Two small servo motors in a robot's forearm each drive the wrist through a toothed belt. The same pulley serves both.
- Teeth: 20, for a 9 mm wide HTD 3M belt.
- Motor shaft: 8 mm, with a 3 mm key 10 long. Its shoulder stands 5 mm above the motor's face and its end 25 mm. The key runs from 14 to 24 mm above that face and stands 1.2 mm out of the shaft.
- Belt: runs from 13.5 to 22.5 mm above the motor's face.
- The motor's plate covers its face up to 5 mm.
- The driven pulley guides the belt's outer edge; this one must guide the edge toward the motor.
- Peak torque 1.1 N m, up to 6,000 rpm, reversing.
- It must not creep along the shaft.
- 2,000 a year.

At 1.1 N m the belt pulls with about 115 N, so strength is no problem and low inertia is welcome. I use 6061: turned first, then the 20 grooves milled and the keyway broached.

The belt runs 8.5 mm above the shaft's shoulder. A 13 mm hub and the flange fill that distance, so the pulley butts on the shoulder and finds its height without measuring. One flange, 22.3 mm across, guides the belt on the motor side. The other side stays open, so the belt slips on from the end.

The key carries the torque at about 25 MPa on the aluminium (275 N on 9 x 1.2 mm). An M3 set screw opposite it keeps the pulley from creeping. It passes through a tooth, midway along the belt's width, and its hole opens into the grooves on both sides. So the screw must be 3 mm long: it then ends 7 mm from the axis, about 0.9 mm below the grooves' floors, where the belt can't touch it. A 4 mm screw would stand 0.1 mm into both grooves and rub the belt's teeth.

The part in build123d (millimetres):

```python
"""Motor pulley."""

import math
from collections import namedtuple
from types import SimpleNamespace as Sizes
from build123d import *

STOCK = 3
LEAD_IN = 0.5
PITCH = {3: 0.5, 4: 0.7, 5: 0.8, 6: 1, 8: 1.25, 10: 1.5, 12: 1.75, 20: 1.5}  # M20 is the fine thread of a cable gland
DRILL_POINT = 140
SMALL_SERVO = Sizes(side=40, corner=3, plate=5, spigot=30, spigot_h=2.5, pcd=46, bolt=4, bolts=2, shaft=8, shaft_l=25, key=3, key_l=10,
                    rotor=18, brake_l=24, body=80, cap=38, cap_l=18, socket_x=24, rated=0.48, peak=1.1)
PINION = Sizes(hub=28, start=5, bore_end=25.5, hub_end=28.5, end=50, neck=15)
WAVE = Sizes(proud=4, pilot=3, hub_t=13, cover_t=3, bore=15, bolts=8, grip=13, shaft_l=13, collar=11, collar_h=1)
SIZE_20 = Sizes(size=20, cup=51, out=42, nose=64, nose_l=16, flange=78, pcd=71, length=35, grams=(540, 190, 130))
FORE = Sizes(root=236, seat=79, gap=46, wall=5, cover_wall=4, roof=28, mouth=318, bridge=466, cheek_r=51, half=97, root_wall=14,
             motor_y=66, motor_z=55, fullness=5.5)
BELT = Sizes(pitch=3, w=9, t=1.3, y=FORE.seat + 0.5, line=0.38, groove=2, groove_depth=1.2, flare=20, play=0.5, hub=13, relief=3)  # HTD 3M
BELT_TEETH = {"J5": (20, 30, 170), "J6": (20, 22, 221)}  # motor pulley, driven pulley, belt
WRIST = Sizes(r=44, waist_r=42.5, half=44, hub_r=34, rear=-36, face=66, gear_room=71, gear_floor=15, pcd=82, bolts=6, cap_t=8, cap_gap=0.2, screw_y=32, grease_x=38)
OUTPUT_Y = {"J5": WRIST.half - WAVE.pilot, "J6": WRIST.half - 1}  # the faces of the two strain-wave outputs


def polar(r, angle):
    return r * math.cos(math.radians(angle)), r * math.sin(math.radians(angle))


def facing(way, x=0, y=0, z=0):
    """The plane through a point that looks along way. Its own axes are (y, z) for +X, (x, z) for -Y and (x, y) for +Z; the opposite ways turn the second round."""
    normal = [int(way[0] + "1") * (way[1] == name) for name in "XYZ"]
    return Plane((x, y, z), x_dir=(0, 1, 0) if way[1] == "X" else (1, 0, 0), z_dir=normal)


def outline(corners, on=Plane.XY):
    """A polygon through (u, v) or (u, v, corner radius)."""
    with BuildSketch(on) as sketch:
        with BuildLine():
            Polyline([c[:2] for c in corners], close=True)
        make_face()
        for u, v, radius in (c for c in corners if len(c) == 3):
            fillet(sketch.vertices().sort_by_distance((u, v, 0))[0], radius)
    return sketch.sketch


def spin(profile, on=Plane.XY, mode=Mode.ADD):
    """Revolves (radius, height[, corner radius]) about the plane's normal."""
    revolve(outline(profile, Plane(on.origin, x_dir=on.x_dir, z_dir=-on.y_dir)), Axis(on.origin, on.z_dir), mode=mode)


def block(xs, ys, zs, mode=Mode.ADD):
    with Locations(tuple(sum(span) / 2 for span in (xs, ys, zs))):
        Box(*(abs(b - a) for a, b in (xs, ys, zs)), mode=mode)


Seat = namedtuple("Seat", "name on d top floor hole fit at", defaults=(0, False, ((0, 0),)))
Flat = namedtuple("Flat", "name on us vs top floor", defaults=(STOCK + 1, 0))
Holes = namedtuple("Holes", "name on at d top floor kind", defaults=("drill",))


def tap_drill(holes):
    """Diameter and floor of the hole under a thread."""
    return round(holes.d - PITCH[holes.d], 2), holes.floor - 2 * PITCH[holes.d]


def ream_drill(holes):
    return round(holes.d - (0.1 if holes.d < 5 else 0.2), 2), holes.floor - 1


def drill_tip(d):
    return d / 2 / math.tan(math.radians(DRILL_POINT / 2))


def machine(features):
    """Cuts the features out of the piece that is being built."""
    for f in features:
        if isinstance(f, Flat):
            with Locations(f.on), Locations((sum(f.us) / 2, sum(f.vs) / 2, (f.top + f.floor) / 2)):
                Box(f.us[1] - f.us[0], f.vs[1] - f.vs[0], f.top - f.floor, mode=Mode.SUBTRACT)
            continue
        r = f.d / 2
        if isinstance(f, Seat):
            profile = [*([(r + LEAD_IN, f.top), (r, f.top - LEAD_IN)] if f.fit else [(r, f.top)]), (r, f.floor), (0, f.floor)]
        elif f.kind == "tap":
            core, floor = tap_drill(f)
            profile = [(r, f.top), (r, f.floor), (core / 2, f.floor), (core / 2, floor), (0, floor - drill_tip(core))]
        elif f.kind == "ream":
            core, floor = ream_drill(f)
            profile = [(r, f.top), (r, f.floor), (core / 2, f.floor), (core / 2, floor), (0, floor - drill_tip(core))]
        else:
            profile = [(r, f.top), (r, f.floor), (0, f.floor - (f.kind != "spot") * drill_tip(f.d))]
        with Locations(f.on), Locations(list(f.at)):
            add(make_turned(((0, f.top), *profile)), mode=Mode.SUBTRACT)


def make_turned(profile):
    with BuildPart() as piece:
        spin(profile)
    return piece.part


def key_depth(shaft, key):
    """From the axis to the floor of a hub's keyway (DIN 6885)."""
    return round(shaft / 2 + 0.46 * key, 1)


Turned = namedtuple("Turned", "outside bore", defaults=((),))


def turn(blank):
    """Revolves a turned blank about z."""
    spin([*blank.outside, *(blank.bore or [(0, blank.outside[0][1]), (0, blank.outside[-1][1])])[::-1]])


def step(d, z0, z1, low=0, high=0):
    """One diameter of a turned profile, with chamfers at its ends; in a bore they are negative."""
    r = d / 2
    return [*([(r - low, z0)] if low else []), (r, z0 + abs(low)), (r, z1 - abs(high)), *([(r - high, z1)] if high else [])]


PULLEY_FACE = BELT.w + BELT.play
PULLEY_ENDS = {BELT_TEETH["J5"][0]: (FORE.motor_y + PINION.start - BELT.y, PULLEY_FACE),
               **{BELT_TEETH[joint][1]: (-2, BELT.y + BELT.w - y - SIZE_20.length - WAVE.collar_h) for joint, y in OUTPUT_Y.items()}}


def pulley_d(teeth):
    return round(teeth * BELT.pitch / math.pi - 2 * BELT.line, 2)


def pulley_blank(teeth):
    """The belt's edge lies at z = 0, over the flange; the two pulleys of a belt have their flanges on opposite sides."""
    low, high = PULLEY_ENDS[teeth]
    return Turned([*step(BELT.hub, low, -2) * (low < -2), *step(pulley_d(teeth) + 4, -2, -BELT.play), *step(pulley_d(teeth), -BELT.play, PULLEY_FACE),
                   *step(BELT.hub, PULLEY_FACE, high) * (high > PULLEY_FACE)], step(SMALL_SERVO.shaft, low, high))


def groove_line(teeth):
    """The middle of a round groove on X: in along one flared flank, out along the other."""
    root = Vector((pulley_d(teeth) + BELT.groove) / 2 - BELT.groove_depth, 0)
    return [root + polar(BELT.groove, -BELT.flare), root, root + polar(BELT.groove, BELT.flare)]


def pulley_screw(teeth):
    return Holes("set screw", facing("-X", z=BELT.w / 2), [(0, 0)], 3, pulley_d(teeth) / 2, SMALL_SERVO.shaft / 2 - 1.5, "tap")


teeth = BELT_TEETH["J5"][0]

with BuildPart() as pulley:
    turn(pulley_blank(teeth))
    way_in, root, way_out = groove_line(teeth)
    with BuildSketch(mode=Mode.PRIVATE) as groove:
        for mouth in (way_in, way_out):
            SlotCenterPoint((root + mouth) / 2, root, BELT.groove)
    with BuildSketch(Plane.XY.offset(-BELT.play)), PolarLocations(0, teeth, 180 / teeth):
        add(groove.sketch)
    extrude(amount=BELT.w + 2 * BELT.play, mode=Mode.SUBTRACT)
    machine([pulley_screw(teeth)])
    block((0, key_depth(SMALL_SERVO.shaft, SMALL_SERVO.key)), (-SMALL_SERVO.key / 2, SMALL_SERVO.key / 2), (-BELT.w, 2 * BELT.w), Mode.SUBTRACT)

result = pulley.part
```
